We need a cover, 250 a year, for the open top of an X-ray wall stand, where a motor rises out of the mast. The mast is 236 mm wide and 200 mm deep; measured from its top face, the motor's plug reaches 91 mm up and its cable leaves sideways just below that. Ten millimetres below the top face there are M4 threads, 55 mm either side of centre at the front and 80 mm at the back, and two flat side pieces, made separately, will close the cover's left and right ends.

Front, top and back can be one strip of sheet with two bends, and the separate side pieces are welded into its open ends. I use 1.5 mm DC01, laser-cut, folded and powder-coated after welding.

The top stands 130 mm above the mast. Inside, that leaves about 37 mm over the motor's plug. The legs reach 20 mm down over the mast, enough to take the four M4 screws 10 mm from the edge and to hide the sawn end.

At 239.6 mm the strip is wider than the mast by two sheet thicknesses and 0.3 mm a side, so the side pieces slip over it. Front to back the strip is 201 mm inside, which leaves 0.5 mm a side for the paint and the bends' error: at 200 mm, just the mast's depth, the powder coat in the legs would make it too tight to go on. The side pieces sit between the legs, so I ask their designer to make them 201 mm wide as well. The bends have an inside radius of 1.5 mm. The cut edges are broken by 0.3 mm, because the cap is lifted off by hand to reach the motor.

The model, in build123d:

```python
"""Mast cap.

Drawn with x across the mast, y from its front face to its back and z up from the floor; the mast's top face is at z = 1925.
The finished part has its origin at its middle, so that face then lies at z = -55.
"""

import math
from collections import Counter
from functools import cache, wraps
from typing import NamedTuple
from build123d import *

X, Y, Z = Vector(1, 0, 0), Vector(0, 1, 0), Vector(0, 0, 1)
ADD = Mode.ADD
CUT = Mode.SUBTRACT
SIDES = (-1, 1)
SHEET = "steel DC01"
CLEARANCE = {3: 3.4, 4: 4.5, 5: 5.5, 6: 6.6, 8: 9, 10: 11, 12: 13.5, 16: 17.5}
BUTTON = "ISO7380"
SUNK = "ISO10642"


def frame(at, z=Z, x=None):
    """A place whose z points along z."""
    z = Vector(z).normalized()
    return Location(Plane(Vector(at), Vector(x) if x is not None else (Y if abs(z.X) > 0.9 else X - z * z.X), z))


def moved(place, point):
    return (place * Pos(point)).position


def aimed(place, way):
    return moved(place, way) - place.position


def outline(corners):
    """A closed figure through (u, v) or (u, v, corner radius)."""
    ends = []
    for k, corner in enumerate(corners):
        a, b, c = (Vector(*p[:2]) for p in (corners[k - 1], corner, corners[(k + 1) % len(corners)]))
        radius = corner[2] if len(corner) > 2 else 0
        if not radius:
            ends.append((b,))
            continue
        u, v = (a - b).normalized(), (c - b).normalized()
        half = math.acos(u.dot(v)) / 2
        run = radius / math.tan(half)
        ends.append((b + u * run, b + (u + v).normalized() * (radius / math.sin(half) - radius), b + v * run))
    edges = []
    for before, here in zip(ends[-1:] + ends, ends):
        if (here[0] - before[-1]).length > 1e-5:
            edges.append(Edge.make_line(before[-1], here[0]))
        if len(here) == 3:
            edges.append(Edge.make_three_point_arc(*here))
    return Face(Wire(edges))


def slab(axis, span, corners, mode=ADD):
    """An outline extruded along x (drawn in y, z), y (in x, z) or z (in x, y)."""
    plane = {"x": Plane.YZ.offset(min(span)), "y": Plane.XZ.offset(-max(span)), "z": Plane.XY.offset(min(span))}[axis]
    extrude(plane * outline(corners), abs(span[1] - span[0]), dir=plane.z_dir, mode=mode)


def rods(points, way, diameter, length, mode=ADD):
    with Locations(*[frame(p, way) for p in points]):
        Cylinder(diameter / 2, length, align=(Align.CENTER, Align.CENTER, Align.MIN), mode=mode)


def holes(points, way, diameter, depth):
    rods(points, way, diameter, depth, CUT)


def revolved(profile, points=((0, 0, 0),), way=Z, mode=ADD):
    """A profile of (radius, height) turned about way, at each of the points."""
    body = Solid.revolve(Plane.XZ * outline(profile), 360, Axis.Z)
    add([frame(p, way) * body for p in points], mode=mode)


def shifted(line, by):
    """An open line of corners, moved to its left."""
    points = [Vector(*p[:2]) for p in line]
    lefts = [Z.cross((b - a).normalized()) for a, b in zip(points, points[1:])]
    return [(q.X, q.Y) for q in (p + (m + n) * (by / (1 + m.dot(n))) for p, m, n in zip(points, lefts[:1] + lefts, lefts + lefts[-1:]))]


def wall(line, thickness, radius):
    """The section of a strip that lies left of a line; corners have an inside radius, their own or the common one."""
    near, far = [p[:2] for p in line], shifted(line, thickness)
    for k in range(1, len(line) - 1):
        a, b, c = (Vector(*p[:2]) for p in line[k - 1:k + 2])
        inside = line[k][2] if len(line[k]) > 2 else radius
        left = (b - a).cross(c - b).Z > 0
        near[k], far[k] = (*near[k], inside + thickness * left), (*far[k], inside + thickness * (not left))
    return near + far[::-1]


def folded(axis, span, line, thickness, radius=None):
    slab(axis, span, wall(line, thickness, radius or thickness))


class Screws(NamedTuple):
    """A set of like screws: where their heads bear, and the way that they point."""
    kind: str
    d: int
    length: int
    way: Vector
    heads: list

    def at(self, *places):
        return self._replace(way=aimed(places[0], self.way), heads=[moved(place, p) for place in places for p in self.heads])


def clear(*sets):
    """Clearance holes, countersunk where the screw asks for it."""
    for s in sets:
        radius = CLEARANCE[s.d] / 2
        if s.kind == SUNK:
            rim = 1.12 * s.d + 0.05
            revolved([(0, 0), (rim, 0), (radius, rim - radius), (radius, s.length + 12), (0, s.length + 12)], s.heads, s.way, CUT)
        else:
            holes(s.heads, s.way, 2 * radius, s.length + 12)


PIECES = {}


def piece(name, entry, laid_out):
    """Gives a function its name in the parts list. If laid_out is true, the piece is moved so that its origin lies at its middle, to the whole millimetre."""
    def register(build):
        @cache
        @wraps(build)
        def make():
            part = build()
            make.home = Vector(*(round(v) for v in part.bounding_box().center())) if laid_out else Vector()
            with BuildPart() as centred:
                add(Pos(-make.home) * part, clean=False)
            PIECES[name] = {key: value(make.home) if callable(value) else value for key, value in entry.items()}
            return centred.part
        make.title = name
        return make
    return register


def made(name, material, finish, laid_out=True, **words):
    return piece(name, {"folder": name.lower().replace(" ", "_"), "material": material, "finish": finish, **words}, laid_out)


EDGE_BREAK = 0.3


def deburred(thickness, notch=0):
    """Breaks the cut edges on both faces of a sheet, but for screw holes and the notches between flanges. The sheet as cut is its blank."""
    def finish(build):
        @wraps(build)
        def make():
            with BuildPart() as p:
                add(build())
                skin = Counter(e for f in p.faces() if 2 * f.area > thickness * sum(e.length for e in f.edges()) for e in f.edges())
                hidden = lambda e: e.length < notch if e.geom_type == GeomType.LINE else e.is_closed and 2 * e.radius < 8
                chamfer([e for e, faces in skin.items() if faces == 1 and not hidden(e)], EDGE_BREAK)
            return p.part
        make.blank = build
        return make
    return finish


SKIN = 1.5
MAST_X = 118
MAST_Y = 200
MAST_Z = (15, 1925)
MAST_TOP = 2055
MAST_CAP_Y = (-SKIN - 0.5, MAST_Y + SKIN + 0.5)  # the legs' outer faces; 0.5 a side is for the paint and the bends' error
MAST_CAP_SCREWS = [Screws(BUTTON, 4, 6, Y, [(s * 55, MAST_CAP_Y[0], MAST_Z[1] - 10) for s in SIDES]), Screws(BUTTON, 4, 8, -Y, [(s * 80, MAST_CAP_Y[1], MAST_Z[1] - 10) for s in SIDES])]
MAST_CAP_X = MAST_X + SKIN + 0.3


@made("Mast cap", SHEET, "#eeecee paint")
@deburred(SKIN)
def make_mast_cap():
    with BuildPart() as p:
        folded("x", (-MAST_CAP_X, MAST_CAP_X), [(MAST_CAP_Y[1], MAST_Z[1] - 20), (MAST_CAP_Y[1], MAST_TOP), (MAST_CAP_Y[0], MAST_TOP), (MAST_CAP_Y[0], MAST_Z[1] - 20)], SKIN)
        clear(*MAST_CAP_SCREWS)
    return p.part


result = make_mast_cap()
```
